- Joins a drone's landing leg to the underside of its deck plate.
- Datum: where the leg's axis meets the plate's underside, x outward.
- The leg is a 16 mm carbon tube that leans outward 24° from plumb. Its upper end lies 5.5 mm down the axis.
- M2.5 screws come down through the plate at x -12 and +16, y ±15.
- A camera bar runs along y below the plate. Its near side is 23 mm inboard of the datum.
- Worst landing: 44 N upward at a skid 189.5 mm down the leg, acting up to 124 mm to one side along y.
- A broken leg must come out with hand tools.
- Outdoor use, low mass.
- 1,000 a year.

The landing gives 44 × 77 = 3.4 N m across the plate and 44 × 124 = 5.5 N m along it. Over the screw pattern that is about 150 N on the worst screw. Threads cut in nylon would be doubtful, so each corner has a 3.5 mm hole for a brass insert. Its flange goes underneath, and the screw then clamps the mount instead of pulling the insert out.

A leaning socket on a flat flange suits moulding. PA6-GF30 gives stiffness at low mass, and the draft follows a parting through the slit.

The barrel is 21 mm across its flats, with about 2.4 mm of wall round a 16.15 mm bore, less at two side notches. A 1.4 mm slit on the inboard side is pinched by two screws, 11 and 23 mm down the leg, so the tube can be changed.

A 2 mm gusset ties barrel to flange, and shallow pockets thin the flange.

The model, in CadQuery:

```python
"""Leg mount."""

import math
import cadquery as cq

DRAFT = 1
CLEAR_D = 2.8
INSERT_HOLE_D = 3.5
TUBE_D = 16
LEAD_IN = 0.3
LEG_SPLAY = 24
FLANGE, FLANGE_SHIFT, FLANGE_T, FLANGE_CORNER, FLANGE_SCREWS = (35, 37), 2, 4.4, 2, (28, 30)
FLANGE_CORES, FLANGE_CORE_DEPTH, FLANGE_CORE_R = [(13.3, (4.5, 15)), (13.2, (6.5, 16))], 2.3, 1.5  # coring under the plate, between ribs to the inserts
BARREL_AF, BARREL_FACE, BARREL_L, BARREL_SEAT, BARREL_THROAT_D = 21, 9, 28, 5.5, 13
BARREL_VEE, BARREL_VEE_DEPTH = (8, 9), 1
BOSS_D, BOSS_H, BOSS_OUT, BOSSES_AT, BARREL_SLIT = 7.5, 4.2, 14.5, (11, 23), 1.4
GUSSET, GUSSET_T = [(9, -3), (15.5, -10), (9, -22)], 2
LEG_PLAY = 0.15
SIDES = (1, -1)
SLOPE = math.tan(math.radians(DRAFT))
SPLAY = math.radians(LEG_SPLAY)
LEG_PLANE = cq.Plane(
    origin=(0, 0, 0),
    xDir=(math.cos(SPLAY), 0, math.sin(SPLAY)),
    normal=(-math.sin(SPLAY), 0, math.cos(SPLAY)),
)  # z runs up the leg
LEG_BORE = TUBE_D + LEG_PLAY


def slit_face(width, length):
    """A moulded slit that runs along x and widens toward its mouth."""
    mouth = width / 2 + length * SLOPE * 0.6
    return cq.Sketch().polygon(
        [(0, -width / 2), (length, -mouth), (length, mouth), (0, width / 2), (0, -width / 2)]
    )


def leg_slit():
    """The room of the leg mount's slit, between its pinch bosses."""
    section = cq.Plane(
        origin=LEG_PLANE.zDir * -BARREL_SEAT,
        xDir=LEG_PLANE.zDir * -1,
        normal=LEG_PLANE.xDir,
    )
    return cq.Workplane(section).placeSketch(slit_face(BARREL_SLIT, BARREL_L)).extrude(-2 * BOSS_OUT)


def leg_moulding():
    """Flange and pinch barrel; the origin is where the leg's axis meets the bottom plate."""
    wide, long, flat, face = FLANGE[0] / 2, FLANGE[1] / 2, BARREL_AF / 2, BARREL_FACE / 2
    side = cq.Plane(origin=(0, 0, 0), xDir=LEG_PLANE.xDir, normal=(0, -1, 0))  # y runs up the leg
    quarter = [(wide + long * SLOPE, 0), (wide, long - FLANGE_CORNER), (wide - FLANGE_CORNER, long)]
    facets = [(flat + face * SLOPE, 0), (flat, face), (face, flat)]
    plans = []
    for corners in (quarter, facets):
        half = corners + [(-x, y) for x, y in corners[::-1]]
        plans.append(half + [(x, -y) for x, y in half[-2:0:-1]])

    # Flange, drafted from its middle
    mount = cq.Workplane("XY", origin=(FLANGE_SHIFT, 0, 0)).polyline(plans[0]).close().extrude(-FLANGE_T)
    drafted = (
        cq.Workplane("YZ")
        .polyline([
            (0, -FLANGE_T),
            (2 * long, 2 * long * SLOPE - FLANGE_T),
            (2 * long, 1),
            (-2 * long, 1),
            (-2 * long, 2 * long * SLOPE - FLANGE_T),
        ])
        .close()
        .extrude(FLANGE[0], both=True)
    )
    mount = mount.intersect(drafted)

    # Faceted barrel with its gusset and two pinch bosses
    barrel = (
        cq.Workplane(LEG_PLANE)
        .workplane(offset=-BARREL_L)
        .polyline(plans[1])
        .close()
        .extrude(BARREL_L + flat)
    )
    gusset = cq.Workplane(side).polyline(GUSSET[::-1]).close().extrude(GUSSET_T / 2, both=True)
    bosses = (
        cq.Workplane(side)
        .pushPoints([(-BOSS_OUT + BOSS_D / 2, -at) for at in BOSSES_AT])
        .slot2D(2 * BOSS_D, BOSS_D)
        .extrude(BOSS_H, both=True, taper=DRAFT)
    )
    above = cq.Workplane("XY").box(4 * FLANGE[0], 4 * FLANGE[1], 2 * BARREL_L, centered=(True, True, False))
    mount = mount.union(barrel).union(gusset).union(bosses).cut(above)
    for way in SIDES:
        vee = (
            cq.Workplane(side)
            .workplane(offset=way * flat)
            .center(0, -BARREL_L)
            .polyline([(-BARREL_VEE[0], -BARREL_VEE[1]), (BARREL_VEE[0], -BARREL_VEE[1]), (0, BARREL_VEE[1])])
            .close()
            .extrude(BARREL_VEE_DEPTH, both=True)
        )
        mount = mount.cut(vee)

    # Coring, drawn along the leg's axis
    lean = FLANGE_CORE_DEPTH * math.tan(math.radians(LEG_SPLAY))
    for k, (out, size) in enumerate(FLANGE_CORES):
        for angle in (90 * k, 90 * k + 180):
            sections = []
            for depth, shift in ((0, -lean / 2), (FLANGE_CORE_DEPTH, lean / 2)):
                spot = (
                    cq.Location(cq.Vector(FLANGE_SHIFT + shift, 0, -depth))
                    * cq.Location(cq.Vector(0, 0, 0), cq.Vector(0, 0, 1), angle)
                    * cq.Location(cq.Vector(out, 0, 0))
                )
                section = (
                    cq.Sketch()
                    .rect(*(width - 4 * depth * SLOPE for width in size))
                    .vertices()
                    .fillet(FLANGE_CORE_R)
                )
                sections.append(section.moved(spot))
            mount = mount.cut(cq.Workplane("XY").placeSketch(*sections).loft())

    # Seat for the 16 mm tube, throat and slit
    seat = (
        cq.Workplane(side)
        .polyline([
            (0, -BARREL_L),
            (LEG_BORE / 2 + LEAD_IN, -BARREL_L),
            (LEG_BORE / 2, -BARREL_L + LEAD_IN),
            (LEG_BORE / 2, -BARREL_SEAT),
            (BARREL_THROAT_D / 2, -BARREL_SEAT),
            (BARREL_THROAT_D / 2 - flat * SLOPE, flat - BARREL_SEAT),
            (0, flat - BARREL_SEAT),
        ])
        .close()
        .revolve(360, (0, 0, 0), (0, 1, 0))
    )
    pinch_holes = (
        cq.Workplane(side)
        .pushPoints([(-BOSS_OUT, -at) for at in BOSSES_AT])
        .circle(CLEAR_D / 2)
        .extrude(BARREL_AF / 2, both=True)
    )
    return mount.cut(seat).cut(leg_slit()).cut(pinch_holes)


INSERT_HOLES = [(FLANGE_SHIFT + i * FLANGE_SCREWS[0] / 2, k * FLANGE_SCREWS[1] / 2) for i in SIDES for k in SIDES]

moulding = leg_moulding()
inserts = cq.Workplane("XY").pushPoints(INSERT_HOLES).circle(INSERT_HOLE_D / 2).extrude(-FLANGE_T)

result = moulding.cut(inserts)
```
